A breaker pole needs an element that bends when an overload warms it and lifts a slide to release the latch. It must hold at 2.26 A and release within an hour at 2.9 A, in 30 °C air.

Lengths are from its fixed end, heights from its middle plane.
- Fixed end: held between a terminal strip above, flat to 7.9 mm, and a steel strip below, flat to 6.4 mm. The terminal can be tilted to set the starting position.
- A heater wound over a 0.2 mm insulating sleeve surrounds it from 11.3 to 26.4 mm and gives 0.97 W at 2.26 A and 1.6 W at 2.9 A. The heater's far end connects to this part at 25.8 mm, so it also carries the current.
- The slide's fork spans 28.5 to 31.6 mm, open from 1.1 mm below to 0.7 mm above. The slide's side wall is 2.65 mm from the centreline.
- Release needs 1.35 mm of slide lift against about 0.9 N.
- 900,000 a year.

The element must sense heat, push and conduct at once. A flat strip of high-deflection thermostatic bimetal does all three, with its high-expansion side down so that the free end rises. It is simply blanked from strip.

- **Length:** 31.5 mm fills the fork almost to its end and leaves about 23 mm free to bend.
- **Section:** 5 × 0.6 mm. The stiffness is 3 × 135,000 × 0.09 / 23³ = 3 N/mm, so the 0.9 N load costs only 0.3 mm of movement.
- **Release point:** 0.4 mm of play under the fork's upper edge, 1.35 mm of lift and 0.3 mm of give make 2.05 mm.
- **Movement:** I estimate 1.6 mm at 2.26 A and 2.5 mm at 2.9 A. The release point lies between them, but the margin is small, so each pole is calibrated and the figures are to be tested.
- **Stress:** 0.9 N × 23 mm on a 0.3 mm³ section is about 70 MPa at the root.
- **Corners:** 0.4 mm radius, which helps the sleeve slide on.

The model, in build123d:

```python
"""Bimetal."""

from contextlib import contextmanager
from build123d import *

DRAFT = 0.6
BIMETAL_L = 31.5
BIMETAL_T = 0.6
BIMETAL_W = 5


@contextmanager
def layer(start, end, mode=Mode.ADD, plane=Plane.XY, drafted=True):
    """Extrudes the sketch of its block from start to end. Moulded walls over 3 mm get draft."""
    with BuildSketch(plane.offset(start), mode=Mode.PRIVATE) as sketch:
        yield
    solids = [Solid.extrude(face, plane.z_dir * (end - start)) for face in sketch.sketch.faces()]
    if drafted and abs(end - start) > 3:
        lean = DRAFT if end > start else -DRAFT
        solids = [s.draft(s.faces().filter_by(plane, reverse=True), plane.offset(start), lean) for s in solids]
    add(solids, mode=mode)


# Its tip rises about 1.6 at 2.26 A and 2.5 at 2.9 A; the latch lets go at 1.8, or 2.05 with the strip's give
with BuildPart() as part:
    with layer(-BIMETAL_T / 2, BIMETAL_T / 2), Locations((BIMETAL_L / 2, 0)):
        RectangleRounded(BIMETAL_L, BIMETAL_W, 0.4)

result = part.part
```
